A service engineer has to read the capacitance and voltage rating of a vacuum capacitor from one side, without turning it, and this part carries that text. It goes by hand onto a glazed white ceramic cylinder, 46 mm in diameter and 27 mm long, with live metal at both ends and up to 8 kV between them, so it must insulate and stay clear of the metal. The surface may reach 125 °C and is wiped with alcohol; 5,000 are needed a year.

Polyester film insulates, stands the heat and alcohol, and bends easily round the cylinder. Clear film lets the white ceramic serve as the background. At 0.1 mm thick it lies close to the glaze, held by its own adhesive.

The label is 35 mm wide, which covers 35 / 23.05 rad = 87 degrees of the cylinder, so all the text shows from one side. Its height of 21 mm leaves 3 mm of bare ceramic at each end when it is centred, enough for placing by hand without touching metal.

The corners have a radius of 1.5 mm, as square ones lift first when wiped. A steel-rule die cuts the outline in one stroke.

CAD program (CadQuery, mm):

```python
"""Label."""

from math import degrees
import cadquery as cq

CERAMIC_D = 46
LABEL_W = 35
LABEL_H = 21
LABEL_R = 1.5
FILM = 0.1

wrap = degrees(LABEL_W / (CERAMIC_D / 2 + FILM / 2))
label = (
    cq.Workplane("XZ")
    .center(CERAMIC_D / 2 + FILM / 2, 0)
    .rect(FILM, LABEL_H)
    .revolve(wrap, (-(CERAMIC_D / 2 + FILM / 2), 0, 0), (-(CERAMIC_D / 2 + FILM / 2), 1, 0))
    .rotate((0, 0, 0), (0, 0, 1), -90 - wrap / 2)
)
# the four short edges through the film are the label's corners
label = label.edges().filter(lambda e: e.Length() < 2 * FILM).fillet(LABEL_R)

result = label
```
